- A small beater for the end of a toy drumstick.
- It fits on a steel wire, 2.0 mm in diameter, with a knurled end. Datum: the wire's end face.
- The drum should be struck about 3 mm beyond that face.
- The drum skin is painted 0.3 mm sheet steel. The beater must not cut the paint.
- Each blow brings about 0.23 mJ, and there are 18,000 blows in the toy's life. The beater must not work loose.
- It is fitted by hand at a bench press, without glue or solder.
- It is seen from close by and should look like a drumstick's head.
- Quantity: 100,000 a year.

The wire's end is the datum, so the socket has a floor: 3.5 mm deep, with 3.0 mm of solid metal beyond it. Pressed home, the tip always strikes at the right distance, and each blow pushes it onto that floor, not off the wire.

The bore is 1.95 mm for the 2.0 mm knurled wire. That is enough grip for a bench press and needs no glue. Outside, the tip is a cone that grows from 3.6 mm at the neck to 4.6 mm at the head, 6.5 mm long. The neck keeps a wall of 0.8 mm round the bore. A 0.5 mm radius on the striking edge protects the paint.

A blind hole, a cone and a round are one short cycle on a bar lathe. The bar is plain brass, C260, which needs no plating and gives the stick a bright head. Free-cutting brass would machine faster, but it holds about 3% lead, and a child can touch and suck the tip; US law allows 0.01% in a toy, 300 times less. The grade alone doesn't promise that, so each lot of bar is bought with a certificate of less than 0.01% lead.

The part in CadQuery (millimetres):

```python
"""Stick tip, of plain brass certified below 0.01% lead. Z = 0 is the socket's mouth and the head points to +Z; the datum, the wire's end face, lies on the socket's floor at Z = 3.5."""

import cadquery as cq

KNURL_GRIP = 0.05  # interference of the knurled wire in the bore, on the diameter
STICK_D = 2.0
TIP_L, TIP_D, TIP_NECK_D, TIP_BORE, TIP_SOCKET, TIP_EDGE_R = 6.5, 4.6, 3.6, STICK_D - KNURL_GRIP, 3.5, 0.5

tip = (
    cq.Workplane("XZ")
    .polyline([(0, 0), (TIP_NECK_D / 2, 0), (TIP_D / 2, TIP_L), (0, TIP_L)])
    .close()
    .revolve(360, (0, 0, 0), (0, 1, 0))
    .faces(">Z")
    .edges()
    .fillet(TIP_EDGE_R)
)
socket = cq.Workplane("XY").circle(TIP_BORE / 2).extrude(TIP_SOCKET)

result = tip.cut(socket)
```
